A drone's compass sits on a short mast above one of its arms. This part is the upper half of the clamp that holds the mast to the arm.

Sizes are from the arm's axis, z up.
- The arm there is changing from square to round: a 35 mm square with 7 mm corners, its corners turned to a cone. Over the 18 mm that are free along the arm, the cone falls from 39.3 to 36.7 mm, outward.
- The arm may not be drilled.
- The lower half has 3.4 mm holes 25 mm to either side; its upper faces lie at z = -0.5.
- The mast's foot is 11 mm across and stands at z = 23. It has an M3 thread from below, 6 mm deep.
- Compass and mast weigh under 50 g. They must not turn or creep.
- Non-magnetic; spray and vibration; 200 a year.

The awkward seat decides the process. A face that is part square and part cone costs nothing extra in sintered PA12, which is also non-magnetic and kind to the arm's finish.

The seat copies the arm exactly. The flats stop the clamp from turning, and the cone stops it from creeping inward. It covers all 18 mm.

Ears reach out to the lower half's holes and are 5.5 mm thick. They end at z = 0.5, so 1 mm stays open between the halves and the screws clamp the arm, not each other.

A 16 mm boss rises to z = 23 under the mast. The mast's screw must go in from below before the clamp is fitted, so a 6.4 mm pocket reaches up to z = 19.6. That leaves 2.1 mm over the arm's top for a low button head and 3.4 mm of nylon under it. An M3 x 8 then enters the mast by 4.6 mm.

The part in CadQuery (millimetres):

```python
"""Compass saddle. x runs outward along the arm, from the aircraft's centre; z = 0 is the arm's axis."""

import cadquery as cq

TUBE_D = 35
ROOT_SQUARE_END, ROOT_ROUND, ROOT_R, ROOT_D = 152, 216, 7, 34.9
COMPASS_X = 194
COMPASS_CLAMP = 18
COMPASS_EAR = 25
COMPASS_GRIP = 12
MAST_FOOT, MAST_SCREW = 23, 19.6  # above the arm's axis
CLEAR = {2.5: 2.9, 3: 3.4, 4: 4.5, 5: 5.5, 6: 6.6, 8: 8.2}

ROOT_SWING = 44  # over the corners of the square


def root_body(grow=0.0):
    """The arm where it passes from square to round."""
    square = (
        cq.Workplane("YZ", origin=(ROOT_SQUARE_END, 0, 0))
        .rect(TUBE_D + 2 * grow, TUBE_D + 2 * grow)
        .extrude(ROOT_ROUND - ROOT_SQUARE_END)
        .edges("|X")
        .fillet(ROOT_R + grow)
    )
    cone = (
        cq.Workplane("XY")
        .polyline([
            (ROOT_SQUARE_END, 0),
            (ROOT_SQUARE_END, ROOT_SWING / 2 + grow),
            (ROOT_ROUND, ROOT_D / 2 + grow),
            (ROOT_ROUND, 0),
        ])
        .close()
        .revolve(360, (0, 0, 0), (1, 0, 0))
    )
    return square.intersect(cone)


x = (COMPASS_X - COMPASS_CLAMP / 2, COMPASS_X + COMPASS_CLAMP / 2)
section = cq.Workplane("YZ", origin=(x[0], 0, 0))
saddle = section.rect(TUBE_D + 6, TUBE_D + 7).extrude(COMPASS_CLAMP).edges("|X").fillet(10)
ears = section.rect(2 * COMPASS_EAR + 8, COMPASS_GRIP).extrude(COMPASS_CLAMP).edges("|X").fillet(2)

upper_half = cq.Workplane("XY", origin=(COMPASS_X, 0, 0.5)).box(
    COMPASS_CLAMP + 2, 80, 40, centered=(True, True, False)
)
clamp = saddle.union(ears).intersect(upper_half)
clamp = clamp.cut(root_body(-0.02))  # drawn tight on the tube

# mast foot, with its screw put in from inside the saddle
axis = cq.Workplane("XY", origin=(COMPASS_X, 0, 0))
clamp = (
    clamp.union(axis.workplane(offset=20).circle(16 / 2).extrude(MAST_FOOT - 20))
    .cut(axis.circle(6.4 / 2).extrude(MAST_SCREW))
    .cut(axis.circle(CLEAR[3] / 2).extrude(MAST_FOOT))
)

# clamp screws through the ears
clamp = clamp.cut(
    axis.workplane(offset=COMPASS_GRIP / 2)
    .pushPoints([(0, -COMPASS_EAR), (0, COMPASS_EAR)])
    .circle(CLEAR[3] / 2)
    .extrude(-COMPASS_GRIP)
)

result = clamp
```
